The gear case of a right-angle gearmotor is open on one side. This part closes it, holds in the grease and carries one end of three shafts. Places are (x, y) from the output axis, x toward the motor; depths run from the motor's axis.

The case rim spans x -50.8 to 107 and y ±50.8, and its 0.5 mm gasket ends at depth 26. It has 4 mm dowels at (70, 45.3) and (35, -45.3), and M5 threads at (-45.3, ±25), (-25, ±45.3), (27, ±45.3), (78, ±45.3) and (101, ±25). M8 mounting bolts pass at x -43 and 97, y ±43, to faces at depth 49.

Bearings: 68 x 15 at (0, 0) from depth 24, carrying 2.8 kN; 30 x 9 at (49.3, 18), carrying 1.34 kN, and at (68.7, -10), both from depth 27. Each has a 0.5 mm shim behind it. The first two shafts need 0.1 mm end play, the third none. A 40 x 55 x 7 seal ends near depth 49. Oil mist, 40 °C; 6,000 a year.

Three bearing seats, a seal seat and twelve holes for screws and dowels in one thin shell suit die casting at 6,000 a year. I use A380, coated, then machined at the joint, seats and outer faces.

- The seats are bored 0.01 mm over the bearings, so the outer rings slide in by hand. The largest bears on 12 mm of its width: 2,800 / (68 x 12) = 3.4 MPa, which the alloy carries easily.
- Seat floors lie at 39.6, 36.6 and 36.5 mm. The last is 0.1 mm shallower than its twin, because that shaft has no end play.
- The back wall is 3.5 mm thick and ends at 36 mm. Only the seal boss and the four bolt bosses go on to 49 mm, so screw heads on the back stay below the mounting faces.
- A 2.1 mm shoulder parts the output bearing from the seal and stops both.
- Dowel holes are 4.02 mm, a slip fit, so the cover lifts off while the seats stay in line.

The part in CadQuery (millimetres):

```python
"""Case cover. The origin is where the output axis meets the level of the motor's axis; depth runs along -z, so the cover's face on the gasket is at z = -26."""

from math import cos, dist, radians, sin, sqrt, tan
import cadquery as cq

STOCK = 0.5
SKIM = 0.3
CORE_DRAFT = 2.5
LEAD_IN = 1
LEAD_ANGLE = 30
END_PLAY = 0.1
SLIP = 0.01
SHIM = 0.5
CLEAR = {3: 3.4, 4: 4.5, 5: 5.5}
BEARINGS = {"6008": (40, 68, 15), "6200": (10, 30, 9)}
OUT_BRG, LAY_BRG = BEARINGS.values()
OUT_SEAL = (40, 55, 7)
OFFSET = 10
FIRST_PINION, SECOND_GEAR = (1, 14, 0.3, -21, -1), (1, 54, -0.3, -16, -3)  # module, teeth, shift, from, to
SECOND_PINION, OUTPUT_GEAR = (1.25, 14, 0.35, -3, 23), (1.25, 70, -0.35, -2, 22)
FIRST_CENTRES = FIRST_PINION[0] * (FIRST_PINION[1] + SECOND_GEAR[1]) / 2
SECOND_CENTRES = SECOND_PINION[0] * (SECOND_PINION[1] + OUTPUT_GEAR[1]) / 2
SECOND_ANGLE = -20
SECOND_AT = (SECOND_CENTRES * cos(radians(SECOND_ANGLE)), SECOND_CENTRES * sin(radians(SECOND_ANGLE)))
FIRST_AT = (SECOND_AT[0] + sqrt(FIRST_CENTRES**2 - (OFFSET - SECOND_AT[1]) ** 2), OFFSET)
OUT_HIGH = 24
LAY_HIGH = 27
FACE = 49
JOINT = -25.5
BACK = -36
HALF, CASE_END, WALL, END_WALL, GASKET = 50.8, 107, 3.5, 5, 0.5
COVER_FACE = JOINT - GASKET
CORNERS, BOSS_D, BOLT_HOLE = [(x, y) for x in (-43, 97) for y in (-43, 43)], 16.5, 9  # ISO 273 clearance for M8
LUG_RING = 66
SEAL_FLOOR, SEAL_STOP = FACE - SKIM - OUT_SEAL[2], 50
RIB_Y = 25
PAD_AT = 45.3
PAD_D = 9
COVER_SCREWS = [(x, side * y) for x, y in ((-PAD_AT, RIB_Y), (-25, PAD_AT), (27, PAD_AT), (78, PAD_AT), (101, RIB_Y)) for side in (-1, 1)]
DOWELS = [(70, PAD_AT), (35, -PAD_AT)]
DOWEL_SLIP = 4.02
DOWEL_DEPTH = 7.5
SECOND_POCKET, FIRST_POCKET = [(x, -y) for x, y in (SECOND_AT, FIRST_AT)]
COVER_SEATS = [(at, b[1] + SLIP, COVER_FACE, -z - b[2] - SHIM - play) for at, b, z, play in (
    ((0, 0), OUT_BRG, OUT_HIGH, END_PLAY), (SECOND_POCKET, LAY_BRG, LAY_HIGH, END_PLAY), (FIRST_POCKET, LAY_BRG, LAY_HIGH, 0))]
COVER_BOSS = COVER_SEATS[1][3] - 4  # the two small bearing bosses end level


def slope(angle):
    return tan(radians(angle))


def turned(profile):
    return cq.Workplane("XZ").polyline(profile).close().revolve(360, (0, 0, 0), (0, 1, 0))


def seat_bore(d, mouth, floor):
    """A bore for a bearing or seal, with its lead-in."""
    lead_end = mouth + (LEAD_IN if floor > mouth else -LEAD_IN)
    return turned([(d / 2 + LEAD_IN * slope(LEAD_ANGLE), mouth), (d / 2, lead_end), (d / 2, floor), (0, floor), (0, mouth)])


def drafted(d, tip, root, angle=CORE_DRAFT):
    """A cast boss or core pin, d across at its tip."""
    return turned([(0, tip), (d / 2, tip), (d / 2 + abs(tip - root) * slope(angle), root), (0, root)])


def drilled(d, depth):
    return turned([(0, 0), (d / 2, 0), (d / 2, -depth), (0, -depth - d / 2 * slope(31))])


def case_outline(end, inset=0):
    return cq.Sketch().push([((end + inset - HALF) / 2, 0)]).rect(end + HALF - inset, 2 * (HALF - inset))


def gear_room(inset=0):
    """The inside of case and cover at their joint; each dowel shares a pad with the screw beside it."""
    side, end = HALF - WALL - inset, CASE_END - END_WALL - inset
    pad = PAD_D + 2 * inset
    single = [at for at in COVER_SCREWS[:-2] if min(dist(at, dowel) for dowel in DOWELS) > PAD_D]
    room = (
        case_outline(end, WALL + inset)
        .push(CORNERS).circle(BOSS_D / 2 - 0.5 + inset, mode="s")
        .push(single).circle(pad / 2, mode="s")
        .push(COVER_SCREWS[-2:]).rect(pad + SKIM, pad, mode="s")
    )
    for dowel in DOWELS:
        screw = min(COVER_SCREWS, key=lambda at: dist(at, dowel))
        middle = ((dowel[0] + screw[0]) / 2, (dowel[1] + screw[1]) / 2)
        room = room.push([middle]).slot(dist(dowel, screw), pad, mode="s")
    face = room.reset().clean().faces().val()

    pad_edge = COVER_SCREWS[-1][0] - (pad + SKIM) / 2
    face = face.fillet2D(1 + inset, [v for v in face.Vertices() if abs(v.X - pad_edge) < 0.01])
    walls = [v for v in face.Vertices() if max(abs(v.Y), -v.X) > side - 0.01 or v.X > end - 0.01]
    return face.fillet2D(1.5 - inset, walls).outerWire()


def room_core(root, tip, angle, radius):
    """The cast core that has the gear room at its root and draft toward its tip."""
    wires = [
        gear_room().moved(cq.Location((0, 0, root))),
        gear_room(abs(tip - root) * slope(angle)).moved(cq.Location((0, 0, tip))),
    ]
    core = cq.Workplane(obj=cq.Solid.makeLoft(wires, True))
    return core.faces("<Z").edges().fillet(radius)


def cover_casting():
    parting, top = COVER_FACE + STOCK, -FACE - STOCK
    outline = case_outline(CASE_END - 0.5).reset().vertices().fillet(7).reset()
    cover = (
        cq.Workplane("XY", origin=(0, 0, parting))
        .placeSketch(outline)
        .extrude(BACK - parting, taper=1.5)
        .faces("<Z").edges().fillet(0.8)
    )
    for x, y in CORNERS:
        cover = cover.union(drafted(BOSS_D + 0.5, top, parting, 1.5).translate((x, y, 0)))
    cover = cover.cut(room_core(parting, BACK + WALL, 3, 1))
    for at, d, _, floor in COVER_SEATS:
        cover = cover.union(drafted(d + 2 * WALL, parting, BACK + 1).translate((*at, 0)))
        cover = cover.union(drafted(d + 2 * WALL, min(floor - 4, COVER_BOSS), BACK + 1).translate((*at, 0)))
    cover = cover.union(drafted(LUG_RING - 2, top, BACK))
    for at, d, _, floor in COVER_SEATS[1:]:
        cover = cover.cut(drafted(d - 7, floor - 1, parting).translate((*at, 0)))
    return cover.cut(drafted(SEAL_STOP, -SEAL_FLOOR - STOCK, BACK, 4))


machined = cq.Workplane("XY", origin=(0, 0, -FACE)).box(400, 400, COVER_FACE + FACE, centered=(True, True, False))
cover = cover_casting().intersect(machined)
for at, d, mouth, floor in COVER_SEATS:
    cover = cover.cut(seat_bore(d, mouth, floor).translate((*at, 0)))
cover = cover.cut(seat_bore(OUT_SEAL[1], -FACE, -SEAL_FLOOR))
cover = cover.pushPoints(CORNERS).hole(BOLT_HOLE)
cover = cover.pushPoints(COVER_SCREWS).hole(CLEAR[5])
for at in DOWELS:
    cover = cover.cut(drilled(DOWEL_SLIP, DOWEL_DEPTH).translate((*at, COVER_FACE)))

result = cover
```
